The fan that holds a cleaning robot on glass needs about 7 kPa with its inlet shut, at 24,000 rpm and 21 mN m, turning anticlockwise seen from the inlet. Heights count from the impeller's back face, 1.2 mm above a fixed platform. The motor shaft has a 5 mm shoulder on which the back face rests, a knurled seat of 4.04 mm up to 4.8 mm, then an M4 thread whose nut bears at 6 mm. A separate shroud, 1.2 mm thick, is to be joined on top: its underside is a cone from 8.0 mm high at radius 17 to 5.5 mm at radius 39, with nine 1.34 mm locating holes on radius 28. The air is damp; 30,000 a year.

At radius 39 mm and 24,000 rpm the tip runs at 98 m/s, so 0.6 × 1.2 × 98² gives 6.9 kPa. The same speed would stress a free ring of that radius with about 1,360 × 98² = 13 MPa. The disc with its blades bears about as much, near its bore, and that suits PA6-GF30.

Nine blades curve backward from radius 17.5 to 38.5 mm, one for each locating hole. They stand on a 1.5 mm disc, and their tops follow the shroud's cone.

- **Joint:** each blade carries a 1.3 mm pin that centres the shroud, and a 0.4 mm ridge along its crest that melts in ultrasonic welding.
- **Hub:** 6 mm high, up to the nut. Its bore is reamed to 4 mm and pressed on the 4.04 mm knurl; a chamfer leads it on.
- **Moulding:** it is fed at the middle of its back, so the glass fibres lie evenly and the disc shrinks round. Drilling and reaming the bore removes the sprue.

CAD program (FreeCAD, mm):

```python
"""Impeller. Its back face, from which the brief counts heights, lies at z = 57.6; the inlet is toward +Z."""

import math
import FreeCAD as App
import Part
from FreeCAD import Vector

DRAFT = 0.6
WELD_RIDGE = 0.4
IMPELLER_R, EYE_R, IMPELLER_BACK, BLADES = 39, 17, 57.6, 9
BLADE_TOP = (65.6, 63.1)  # at the eye and at the rim
BLADE_PIN_D, BLADE_PIN_AT = 1.3, (28, -33.75)  # radius and angle of the pin that centres the shroud
BLADE_CREST = [(22, -16.4), BLADE_PIN_AT, (37.5, -54.5)]
IMPELLER_HUB = 6
FAN_SHAFT = 4
ORIGIN, UP = Vector(0, 0, 0), Vector(0, 0, 1)


def polar(r, degrees, z):
    return Vector(r * math.cos(math.radians(degrees)), r * math.sin(math.radians(degrees)), z)


def lean(height, draft=DRAFT):
    return abs(height) * math.tan(math.radians(draft))


def section(*points):
    """A half section (radius, z), revolved about Z, with its seam on the -X side."""
    outline = [Vector(-r, 0, z) for r, z in points]
    return Part.Face(Part.makePolygon(outline + outline[:1])).revolve(ORIGIN, UP, 360)


def flank(arc, r_top, height):
    """A cone that stands on the arc's circle, with its seam on the side away from the blade."""
    return Part.makeCone(arc.Radius, r_top, height, arc.Center).rotated(arc.Center, UP, 180)


def blade_end(point, heading):
    """The space beyond a blade's end, whose face leans in by the draft."""
    box = Part.makeBox(60, 120, 20, Vector(0, -60, -5))
    turn = App.Rotation(UP, heading) * App.Rotation(Vector(0, 1, 0), -DRAFT)
    box.Placement = App.Placement(point, turn)
    return box


SHROUD_T = 1.2
finished = True

face, (eye, rim), hub = IMPELLER_BACK + 1.5, BLADE_TOP, IMPELLER_BACK + IMPELLER_HUB

# curved backward
inner = Part.ArcOfCircle(polar(EYE_R + 0.5, 0, face), polar(28, -36, face), polar(IMPELLER_R - 0.5, -58, face))
outer = Part.ArcOfCircle(polar(IMPELLER_R - 0.5, -55, face), polar(28, -31.5, face), polar(EYE_R + 0.5, 7, face))
height = eye - face
blade = flank(outer, outer.Radius - lean(height), height)
blade = blade.cut(flank(inner, inner.Radius + lean(height), height))
blade = blade.cut(blade_end(polar(EYE_R + 0.5, 0, face), 180 + 3.5))
blade = blade.cut(blade_end(polar(IMPELLER_R - 0.5, -58, face), -56.5))
blade = blade.cut(section((EYE_R, eye), (IMPELLER_R, rim), (IMPELLER_R, eye + 1), (EYE_R, eye + 1)))

# energy director
crest_points = [polar(r, a, eye + (rim - eye) * (r - EYE_R) / (IMPELLER_R - EYE_R)) for r, a in BLADE_CREST]
crest = Part.ArcOfCircle(*crest_points)
start = crest_points[0]
along = crest.Axis.cross(start - crest.Center)
along.normalize()
across = along.cross(Vector(0, 0, -1))
across.normalize()
upward = along.cross(across)
ridge = [(-0.4, -0.25), (0.4, -0.25), (0.05, WELD_RIDGE), (-0.05, WELD_RIDGE)]
ridge = [start + across * x + upward * y for x, y in ridge]
ridge = Part.Face(Part.makePolygon(ridge + ridge[:1]))
ridge = ridge.revolve(crest.Center, crest.Axis, math.degrees(crest.LastParameter - crest.FirstParameter))
blade = blade.fuse(ridge)

pin = Part.makeCylinder(BLADE_PIN_D / 2, (eye + rim) / 2 + SHROUD_T - rim, Vector(BLADE_PIN_AT[0], 0, rim))
blade = blade.fuse(pin.rotated(ORIGIN, UP, BLADE_PIN_AT[1]))

impeller = section(
    (0, IMPELLER_BACK),
    (IMPELLER_R, IMPELLER_BACK),
    (IMPELLER_R - 0.05, face),
    (6.5, face),
    (4.3, face + 1.5),
    (4.2, hub),
    (0, hub),
)
impeller = impeller.multiFuse([blade.rotated(ORIGIN, UP, 360 * k / BLADES) for k in range(BLADES)])
impeller = impeller.removeSplitter()

if finished:
    back = Vector(0, 0, IMPELLER_BACK)
    mouth_r = (FAN_SHAFT + 0.6) / 2
    impeller = impeller.cut(Part.makeCylinder(FAN_SHAFT / 2, IMPELLER_HUB, back))
    impeller = impeller.cut(Part.makeCone(mouth_r, mouth_r - lean(0.4, 45), 0.4, back))
else:
    core_r = (FAN_SHAFT - 0.6) / 2
    impeller = impeller.cut(Part.makeCone(core_r - lean(hub - face), core_r, hub - face, Vector(0, 0, face)))

result = impeller
Part.show(result)
```
